Design the sliding half of a flange clamp, 20,000 a year. It moves 9 mm along an M10 bolt, and a 20 mm spring washer pushes its outer end with 8 kN.

Positions are from the bolt axis and from the flat face of the opposite jaw, which reaches 10.3 mm behind the axis. This part rests on that face when shut, and must bring at least a third of the bolt's pull to the flange.

The flange's rim edge is 9.8 mm in front of the axis and its back face 15.65 mm from the opposite jaw. A groove 5 mm wide and 2 mm deep starts 2.5 mm inside the rim, whose diameter is 180 mm or more. Its floor loads the part with 3.3 kN, and must be met 0.075 mm before the opposite jaw.

The washer may sit up to 25 mm from the opposite jaw. Keep to 25 g, uncoated, good for 200 °C, with low tooling cost and one machining set-up.

A third of the pull at the groove means resting on the opposite jaw as far back as possible. A heel 4 mm thick and 3.4 mm high along the rear edge does this. Its middle is 8.5 mm behind the axis and the lip 15.25 mm in front, so the lip gets 8.5 / 23.75 = 36%.

Heel, claw and lip form one constant section, so the jaw is a 19 mm slice of extruded 6061-T6, light enough and left bare. Only the heel and lip faces need accuracy. One cutter skims both, 13.575 mm apart within 0.02 mm, so that the lip bears first.

The hole is 11 mm, which lets the jaw slide freely and leaves 3.5 mm of wall to the throat. Beside the hole, 8 mm of width remains: 3300 × 15.25 / (8 × 21.6² / 6) = 81 MPa. The claw, 9 mm thick and loaded 6.25 mm from its root, sees 3300 × 6.25 / (19 × 9² / 6) = 80 MPa. Cold, 6061-T6 yields at about 275 MPa, but after long heating at 200 °C at only about 100 MPa. A claw 7.7 mm thick would see about 110 MPa, some 10% too much for lasting heat, so the jaw uses all the length it may have: the washer sits at 25 mm. The jaw weighs about 21 g.

CAD program (build123d, mm):

```python
"""Heel jaw. Slides on the bolt; its heel is the fulcrum of both jaws.

x runs outward along the bolt from this jaw's inner face, which is 3.4 mm from the opposite jaw when shut;
y runs from the bolt axis toward the rear.
"""

from math import radians, tan
from build123d import *

FLANGE_T = 12
GROOVE_DEPTH = 2  # claw groove, 5 wide, from 2.5 inside the rim
RING_WEB = 3.9
GRIP = 2 * (FLANGE_T - GROOVE_DEPTH) + RING_WEB  # between the groove floors
JAW_L = 21.6  # the washer sits at its 25 mm limit; the claw gets 9 mm, for its strength at 200 °C
JAW_H = 27.5
JAW_W = 19
REAR_Y = 10.5
THROAT_Y = -9
HEEL_L = 3.4
HEEL_T = 4
LIP_L = GROOVE_DEPTH + 0.4  # bears on the floor of the ISO-K claw groove, with the pocket clear of the rim
LIP_T = 3.5  # at its tip
LIP_FLANK = 10  # degrees; it clears the groove's outer wall
NIP = 0.15  # the lips bear so much before the heel; more would cock the jaws and bend the bolt
LIP_GAP = GRIP - NIP  # with the heel shut
SKIM = 0.3  # stock that the extrusion has on the lip and the fulcrum face
CLAW_R = 5
REAR_R = 2
POCKET_R = 2  # the claw's root: as large as the flange's rim allows
NOSE_R = 1.5
SKIM_R = 0.8  # edges that the skim takes part of
EDGE_R = 0.5
CLEARANCE_D = 11  # ISO 273 medium
COUNTERSINK = 0.3  # a side, at both ends of each hole
TIP_Y = REAR_Y - JAW_H
LIP_X = (LIP_GAP - HEEL_L) / 2
LIP_Y = TIP_Y + LIP_T / 2
POCKET_X = LIP_X + LIP_L
CLAW = [
    (POCKET_X, THROAT_Y, POCKET_R),
    (POCKET_X, TIP_Y + LIP_T + LIP_L * tan(radians(LIP_FLANK)), EDGE_R),
    (LIP_X - SKIM, TIP_Y + LIP_T - SKIM * tan(radians(LIP_FLANK)), SKIM_R),
    (LIP_X - SKIM, TIP_Y, NOSE_R),
    (JAW_L, TIP_Y, CLAW_R),
    (JAW_L, REAR_Y, REAR_R),
]
HEEL_SECTION = CLAW + [
    (-HEEL_L - SKIM, REAR_Y, NOSE_R),
    (-HEEL_L - SKIM, REAR_Y - HEEL_T, SKIM_R),
    (0, REAR_Y - HEEL_T, EDGE_R),
    (0, THROAT_Y, EDGE_R),
]


def bar_section(corners):
    """The section of a jaw's bar, as extruded."""
    with BuildSketch() as profile:
        Polygon(*[(x, y) for x, y, _ in corners], align=None)
        for x, y, radius in corners:
            fillet(profile.vertices().sort_by_distance((x, y, 0))[0], radius)
    return profile.sketch


corners = HEEL_SECTION
fulcrum_x = -HEEL_L
hole_d = CLEARANCE_D

with BuildPart() as block:
    extrude(bar_section(corners), amount=JAW_W / 2, both=True)
    with Locations((LIP_X - SKIM / 2, LIP_Y)):
        Box(SKIM, LIP_T, JAW_W, mode=Mode.SUBTRACT)
    split(bisect_by=Plane.YZ.offset(fulcrum_x))
    with Locations(Plane.YZ.offset(JAW_L), Plane.ZY):
        CounterSinkHole(hole_d / 2, hole_d / 2 + COUNTERSINK, counter_sink_angle=90)

result = block.part
```
